- Job: post in the welded frame of a lapping machine's cabinet. It holds the upper rail above the sill.
- Datum: top of the sill, at its outer face. Sill and rail are both 60 mm wide with their outer faces in one plane. The rail's underside is at 687 mm.
- Outside: the folded edges of the cover panels end 2 mm in front of that plane.
- Sideways: two of the posts stand 580 mm apart between centres, and a slurry tank with a 502 mm wide lid is drawn out between them.
- Load: a lift cylinder pulls 11.3 kN on a bridge above. One end of the bridge brings down 11.3 x 895/1670 = 6.1 kN. With the weight of the castings, allow 7 kN on a single post.
- Place: inside a closed cabinet, with some oil and splashed slurry.
- Quantity: 480 a year.

The post has to carry 7 kN, stay flush with the frame and leave the tank its way out. Square S235 tube, 60 x 60 x 4 mm, does this with one saw cut at each end and welds straight to sill and rail.

- **Width:** 60 mm matches both members, so nothing stands out towards the panels. Between the two posts beside the tank 580 - 60 = 520 mm is left, or 9 mm on each side of the lid. An 80 mm tube would leave 500 mm, and the lid would not pass.
- **Wall:** a 30 mm hole goes through two opposite walls, 627 mm up. There 628 mm² of steel is left, so 7000/628 = 11 N/mm². The 4 mm wall is therefore far from its limit.
- **Length:** 687 mm, the full distance from sill to rail, with square ends.

CAD program (CadQuery, mm):

```python
"""Upright.

The origin is on the tube's axis at the top of the sill, z up; the outer face is at y = -30.
"""

import cadquery as cq

MOUNT_H = 53
TUBE, TUBE_WIDE, TUBE_WALL, TUBE_R = 60, 100, 4, 6
SILL_TOP = MOUNT_H + TUBE_WIDE
TOP_Z = 900
RAIL_Z = TOP_Z - TUBE
UPRIGHT_HOLE, UPRIGHT_HOLE_Z = 30, 780


def box_tube(w, h, wall_t, length, r=TUBE_R):
    outer = cq.Workplane("XY").rect(w, h).extrude(length).edges("|Z").fillet(r)
    inner = (
        cq.Workplane("XY")
        .rect(w - 2 * wall_t, h - 2 * wall_t)
        .extrude(length)
        .edges("|Z")
        .fillet(r - wall_t)
    )
    return outer.cut(inner)


hole = (
    cq.Workplane("XZ", origin=(0, 0, UPRIGHT_HOLE_Z - SILL_TOP))
    .circle(UPRIGHT_HOLE / 2)
    .extrude(TUBE / 2, both=True)
)
upright = box_tube(TUBE, TUBE, TUBE_WALL, RAIL_Z - SILL_TOP).cut(hole)

result = upright
```
